- Steadies the closing stroke of a circuit breaker. It sits on a fast shaft and must add at least 0.0009 kg m² there.
- It is driven through a bonded rubber ring on a hub 32 mm across, so that it follows a sudden start softly. Leave about 7 mm for the rubber.
- Datum: the fast shaft's axis, and the face of a bearing boss beside it, from which lengths count.
- A second shaft, 25 mm thick, runs parallel 63 mm away. Its boss lies at 0 and below. A cam on it begins at 27 mm, and the cam's hub, reaching 21.5 mm from that shaft, begins at 22 mm.
- The front wall is 49 mm from the axis.
- It must run true. 1,000 a year.

Inertia grows with the fourth power of the radius, so the rim goes out as far as the room allows: 89 mm across, 4.5 mm clear of the front wall. It is 24 mm long, from 1 to 25 mm, which leaves 1 mm to the boss and 2 mm to the cam.

The cam's hub is in the way of a plain ring. It leaves 63 - 21.5 = 41.5 mm of radius, less than the rim's 44.5. The last 4.5 mm of length are therefore turned down to 76 mm across, 3.5 mm clear of it.

The 46 mm bore leaves 7 mm for the rubber. What remains weighs 0.80 kg and has about 0.00097 kg m². Grey iron, some 8% lighter, would fall just short of the 0.0009, so it is steel, C45.

Rim and bore are turned in one holding, so that the wheel runs true.

CAD program (FreeCAD, mm):

```python
"""Flywheel. Its z = 0 is the face toward the cam, and z runs back toward the boss, whose face lies at z = 25."""

import FreeCAD as App
import Part
from FreeCAD import Vector

PLATE_T = 5
LEFT = -47
LEFT_OUT = LEFT - PLATE_T
BOSS_L = {25: 18}
LEFT_BOSS = LEFT_OUT + BOSS_L[25]
FLYWHEEL_D, FLYWHEEL_BORE, FLYWHEEL_Y = 89, 46, (LEFT_BOSS + 1, -9)  # it holds the closing speed under 1 m/s, and gives the trip latch time to drop in
FLYWHEEL_T = FLYWHEEL_Y[1] - FLYWHEEL_Y[0]
FLYWHEEL_STEP_D, FLYWHEEL_STEP = 76, 4.5  # the cam's hub passes here


def rims(part, *circles):
    """The round edges (d, z) of a turned piece."""
    return [e for e in part.Edges if isinstance(e.Curve, Part.Circle)
            for d, z in circles
            if abs(2 * e.Curve.Radius - d) < 0.15 and (e.Curve.Center - Vector(0, 0, z)).Length < 0.01]


step = Part.makeCylinder(FLYWHEEL_STEP_D / 2, FLYWHEEL_STEP)
rim = Part.makeCylinder(FLYWHEEL_D / 2, FLYWHEEL_T - FLYWHEEL_STEP, Vector(0, 0, FLYWHEEL_STEP))
rim = rim.fuse(step).removeSplitter()
rim = rim.cut(Part.makeCylinder(FLYWHEEL_BORE / 2, FLYWHEEL_T + 2, Vector(0, 0, -1)))
rim = rim.makeChamfer(1, rims(
    rim,
    (FLYWHEEL_STEP_D, 0),
    (FLYWHEEL_D, FLYWHEEL_STEP),
    (FLYWHEEL_D, FLYWHEEL_T),
    (FLYWHEEL_BORE, 0),
    (FLYWHEEL_BORE, FLYWHEEL_T),
))

result = rim
Part.show(result)
```
